Please design the cage that guides the disc of a small water valve, limits its lift to 2 mm and holds its spring. It should also join the valve into a cartridge that a mechanic can handle.

Heights from the seat's underside: shoulder for the cage, 16 mm across, at 4.5 mm; above it a 13 mm collar with a groove 12.2 mm across and 1.1 mm wide at its foot; closing face at 6.5 mm. The disc is 12 x 1.5 mm. The spring is 7 mm outside, of 0.4 mm wire, 5.5 mm long when fitted. A flat plug nose, 15 mm across, comes down to 15.5 mm and must clamp cage and seat in spite of tolerances. The pocket is at least 19 mm wide.

Peak flow is 0.23 L/s, with water at 85 °C and detergent. Quantity: 30,000 a year.

PPSU stands hot water and detergent, and moulding makes the cage in one shot at 30,000 a year.

Four legs under a cross-shaped roof guide the disc and leave four windows for the water. The windows are open to the top, so the mould draws straight out. A central post ends at 10 mm, which stops the disc after 2 mm of lift. It also centres the spring, whose other end rests under the roof at 13.5 mm.

At the foot, a ring fits round the seat's collar. Four slits of 1.2 mm divide it so that it can spring open, and catches 0.3 mm deep snap into the groove. They lie below the windows, where the tool can reach them.

Over each leg is a small rib, moulded 0.25 mm too tall. The plug flattens the ribs as it is tightened; that takes up the tolerances and keeps the seat clamped.

CAD program (FreeCAD, mm):

```python
"""Valve cage. Four legs spring over the seat's lip and snap into its groove. The rib over each is moulded 0.25 mm proud, and drawn as the plug flattens it."""

import math

import FreeCAD as App
import Part
from FreeCAD import Vector

SEAT_D = 16
SEAT_SHOULDER = 4.5
SEAT_H = 6.5
SEAT_LIP_D = 13
DISC_T = 1.5
LIFT = 2
VALVE_H = 15.5
SPRING_D = 7
SPRING_L = 5.5
CAGE_LEG = 4.5
CAGE_SLIT = 1.2
CATCH = 0.3
CATCH_H = 1
RIB_H = 0.5
RIB_W = 0.8


def profile(*points):
    """A face through (x, z) points."""
    corners = [Vector(x, 0, z) for x, z in points]
    return Part.Face(Part.makePolygon(corners + corners[:1]))


def turned(*points):
    """A half section through (radius, height) points, turned about Z."""
    return profile(*points).revolve(Vector(0, 0, 0), Vector(0, 0, 1), 360)


ROOF, STOP = SEAT_H + DISC_T + SPRING_L, SEAT_H + DISC_T + LIFT


def cage_room():
    """The cage's inside: its legs guide the disc, and its middle pin holds the spring and stops the lift."""
    lip = SEAT_LIP_D / 2 + 0.1
    return turned((0, SEAT_SHOULDER), (lip, SEAT_SHOULDER), (lip, SEAT_H), (lip - 0.4, ROOF), (2.9, ROOF), (2.8, STOP), (0, STOP))


def cage_windows(floor):
    """Four windows between the legs, open to the top."""
    top = VALVE_H + 1
    core = SPRING_D / 2 + 0.7
    draft = (top - floor) * math.tan(math.radians(1))
    foot = core + draft
    leg = CAGE_LEG / 2
    span = CAGE_LEG + 16
    block = Part.makeBox(span, span, top - floor, Vector(-span / 2, -span / 2, floor))
    legs = profile((-leg - draft, floor), (leg + draft, floor), (leg, top), (-leg, top))
    legs.translate(Vector(0, -span / 2, 0))
    legs = legs.extrude(Vector(0, span, 0))
    return (
        block.cut(legs)
        .cut(legs.rotated(Vector(0, 0, 0), Vector(0, 0, 1), 90))
        .cut(turned((0, floor), (foot, floor), (core, top), (0, top)))
    )


proud = 0

r, top, barb = SEAT_D / 2 - 0.5, VALVE_H - RIB_H, SEAT_LIP_D / 2 - CATCH
crest = (2 * RIB_W - 0.1) * RIB_H / (RIB_H + proud) - RIB_W
rib = [(r, top), (r - (RIB_W - crest) / 2, VALVE_H + proud), (r - (RIB_W + crest) / 2, VALVE_H + proud), (r - RIB_W, top)]

barbs = turned(
    (r, SEAT_SHOULDER),
    (r, SEAT_SHOULDER + CATCH_H),
    (barb, SEAT_SHOULDER + CATCH_H),
    (barb, SEAT_SHOULDER + 0.7),
    (barb + CATCH + 0.1, SEAT_SHOULDER),
).common(cage_windows(SEAT_SHOULDER - 1))

slit = Part.makeBox(4, CAGE_SLIT, 2 * ROOF, Vector(r - 2, -CAGE_SLIT / 2, -ROOF))
slits = [slit.rotated(Vector(0, 0, 0), Vector(0, 0, 1), angle) for angle in (45, 135, 225, 315)]

cage = (
    turned((1.4, top), (1.3, SEAT_SHOULDER), (r + 0.4, SEAT_SHOULDER), *rib)
    .cut(cage_room())
    .cut(cage_windows(SEAT_H + 0.3))
    .fuse(barbs)
    .cut(slits)
    .removeSplitter()
)

result = cage
Part.show(result)
```
